A climbing show robot wears a green vest over a silver suit. This part is its front half, from the neck over the shoulders and down the chest to the waist. Three a year.

Datum: the neck axis at the top of the deck; Y forward, Z up.
- The suit's two halves end 45 mm each side of the centre line; the vest hides the gap. The chest cloth lies at Y 257.
- The neck's foot is 70 mm in diameter. The vest must come off with the head in place; its back half meets this part at Y 0.
- A cloth collar, 57 mm in radius at its foot, rests on the vest at Z 26.
- The deck has two M4 threads at X ±14, Y 105.
- A lifting eye, 37 mm wide where it passes the vest, stands at Y 146 and is fitted later.
- A touch-fastener patch, 25 mm square, sits on the belt at Z -216. The skirt below begins at Z -212.
- Indoors; handling loads only.

The vest has to cover a 90 mm gap along a path that turns from shoulder to chest, so I make it one curved band, 96 mm wide at its narrowest and 152 mm at the chest. For three a year it is printed in PA12 powder and painted. It is printed lying on its side, so the layers run along the band and it can flex when it is put on.

- The wall is 2.5 mm.
- The neck opening is half of a 76 mm circle, 3 mm clear of the foot. The edge stops 0.2 mm short of the neck axis, so the halves don't bind.
- A raised seat of 0.5 mm carries the collar.
- Two posts of 14 mm stand on the deck. Their screws go in from above and clamp only the lowest 4 mm.
- A 42 mm hole clears the eye.

The lower end needs no screw; the patch on the belt holds it.

The part in CadQuery (millimetres):

```python
"""Vest front. The origin is the middle of the waist; the neck axis at the top of the deck lies at Y -215, Z 207."""

import math
import cadquery as cq

CLEAR = {3: 3.4, 4: 4.5, 5: 5.5, 6: 6.6, 8: 9, 10: 11, 12: 13.5}
WAIST_Z = 1405  # middle of the frame
LIMB_Y = -80  # plane in which the limbs swing
NECK_Y = -295
PLATE_T = 10
PLATE_Z = 197
PLATE_FRONT = -164
DECK_Z = WAIST_Z + PLATE_Z
BLOCK_D = 30
TETHER_Y = PLATE_FRONT + BLOCK_D / 2
NECK_Z = DECK_Z + PLATE_T  # heights of the neck count from here
NECK_FOOT = 70
COLLAR_FOOT = 57
VEST_T, VEST_SEAM, VEST_TOP, VEST_BACK, VEST_FRONT = 2.5, 1400, 1635, -365, -35  # inner faces
VEST_DECK_SCREWS, VEST_FOOT, VEST_JOINT = [(-14, -190), (14, -190)], 4, 0.4
VEST_ROWS = [(VEST_BACK, VEST_SEAM, 72, 3), (VEST_BACK, 1470, 74, 2), (VEST_BACK, 1550, 94, 3), (VEST_BACK, 1596, 104, 5), (-358, 1621, 95, 8), (-338, 1634, 74, 3), (-310, VEST_TOP, 64, 0),
             (-200, VEST_TOP, 56, 0), (-80, VEST_TOP, 52, 0), (-45, 1634, 48, 0), (VEST_FRONT, 1617, 50, 0), (VEST_FRONT, 1575, 76, 0), (VEST_FRONT, 1480, 74, 0), (VEST_FRONT, VEST_SEAM, 72, 0)]
COLLAR_SEAT = 0.5


def eased(rows, count, measure):
    """Rows at even steps, on curves through the given ones that never overshoot them. measure: the columns that are lengths."""
    steps = [math.sqrt(sum((b[i] - a[i]) ** 2 for i in measure)) for a, b in zip(rows, rows[1:])]
    rates = [[(v - u) / h for u, v in zip(a, b)] for a, b, h in zip(rows, rows[1:], steps)]
    slopes = [rates[0], *([2 * p * q / (p + q) if p * q > 0 else 0 for p, q in zip(a, b)] for a, b in zip(rates, rates[1:])), rates[-1]]
    starts, out = [sum(steps[:i]) for i in range(len(steps) + 1)], []
    for i in range(count):
        s = starts[-1] * i / (count - 1)
        k = min(sum(start <= s for start in starts), len(steps)) - 1
        t, h = (s - starts[k]) / steps[k], steps[k]
        out.append([(1 + 2 * t) * (1 - t) ** 2 * a + t * (1 - t) ** 2 * h * p + t * t * (3 - 2 * t) * b + t * t * (t - 1) * h * q for a, b, p, q in zip(rows[k], rows[k + 1], slopes[k], slopes[k + 1])])
    return out


def curve(points):
    return cq.Edge.makeSpline(points, parameters=list(range(len(points))))


def skin(inner, outer):
    """A thin solid between two nets of points."""
    return cq.Solid.makeLoft([
        cq.Wire.assembleEdges([curve(a), cq.Edge.makeLine(a[-1], b[-1]), curve(b[::-1]), cq.Edge.makeLine(b[0], a[0])])
        for a, b in zip(inner, outer)
    ])


def vest_band(rows, over):
    """A band from the back round to the front, over the shoulders (1) or under the seat (-1), about the middle of the waist."""
    rows, inner, outer = eased(rows, 60, range(2)), [], []
    for k, (y, z, half, curl) in enumerate(rows):
        a, b = rows[max(k - 1, 0)], rows[min(k + 1, len(rows) - 1)]
        out = cq.Vector(0, a[1] - b[1], b[0] - a[0]).normalized() * over
        line = [cq.Vector(half * j / 4, y - LIMB_Y, z - WAIST_Z) - out * (curl * (j / 4) ** 4) for j in range(-4, 5)]
        inner.append(line)
        outer.append([p + out * VEST_T for p in line])
    return skin(inner, outer)


# seat of the collar
seat = (
    cq.Workplane("XY", origin=(0, NECK_Y - LIMB_Y, VEST_TOP - WAIST_Z + VEST_T - 1.5))
    .circle(COLLAR_FOOT + 3)
    .extrude(COLLAR_SEAT + 1.5)
)
below_top = cq.Workplane("XY", origin=(0, -LIMB_Y, VEST_TOP - WAIST_Z - 15))
neck_opening = below_top.center(0, NECK_Y).circle((NECK_FOOT + 6) / 2).extrude(30)
tether_opening = below_top.center(0, TETHER_Y).circle(42 / 2).extrude(30)
front_half = (
    cq.Workplane("XY")
    .box(400, 400, 600, centered=(True, False, True))
    .translate((0, NECK_Y - LIMB_Y + VEST_JOINT / 2, 0))
)
front = (
    cq.Workplane(obj=vest_band(VEST_ROWS, 1))
    .union(seat)
    .cut(neck_opening)
    .cut(tether_opening)
    .intersect(front_half)
)

# posts on the deck
deck = cq.Workplane("XY", origin=(0, -LIMB_Y, NECK_Z - WAIST_Z))
posts = deck.pushPoints(VEST_DECK_SCREWS).circle(7).extrude(VEST_TOP - NECK_Z + 1)
screw_holes = deck.pushPoints(VEST_DECK_SCREWS).circle(CLEAR[4] / 2).extrude(40)
head_holes = deck.workplane(offset=VEST_FOOT).pushPoints(VEST_DECK_SCREWS).circle(4.5).extrude(40)

result = front.union(posts).cut(screw_holes).cut(head_holes)
```
